For service a lead enters a drone's canopy through a 24 mm hole; once it is drawn out again, a flat metal cover closes the place. This part seals the cover to the canopy's flat plastic wall against hose water, dust and pesticide. With the hole's centre as datum, the cover measures 156 x 62 mm with 5 mm corners and is held by M4 screws at (-68, 21), (68, 21) and (0, -22) mm. Round each screw a spacer, 8 mm across and 2 mm high, sets the distance between cover and wall. The lead needs free room round the hole; the cover is opened now and then for service and closed again on the same seal. One goes into each craft, 60 a year.

A thin metal cover on three screws presses unevenly, so the seal has to be soft. It is closed-cell EPDM foam, 3 mm thick when free and squeezed to 2 mm by the spacers. It recovers when the cover is opened.

The outside matches the cover, 156 x 62 mm with 5 mm corners, so no edge is left to collect dirt. A window of 116 x 30 mm clears the 24 mm hole by 3 mm above and below and by 46 mm at each side, so the lead can lean over sideways while the cover is off. Under the closed cover the space is only 2 mm high, so the lead comes out first. What remains is a frame 16 mm wide along the long sides and 20 mm at the ends.

Three 8 mm holes let the spacers through. They lie within the frame, with at least 3 mm of foam all round.

Laser cutting from sheet makes it without a tool.

The part in OpenSCAD (millimetres):

```openscad
// Side gasket.

$fn = 96;
eps = 0.01;

GASKET_SHEET = 3;
GASKET_STOP_D = 8;
SIDE_COVER = [156, 62];
SIDE_SCREWS = [[-68, 21], [68, 21], [0, -22]];
SIDE_GASKET_WAY = [116, 30];
CORNER_R = 5;

module rounded_rectangle(size, r) {
    offset(r = r)
        square([size[0] - 2 * r, size[1] - 2 * r], center = true);
}

module gasket() {
    linear_extrude(height = GASKET_SHEET)
        difference() {
            rounded_rectangle(SIDE_COVER, CORNER_R);
            rounded_rectangle(SIDE_GASKET_WAY, CORNER_R);
            for (p = SIDE_SCREWS)
                translate(p)
                    circle(d = GASKET_STOP_D);
        }
}

gasket();
```
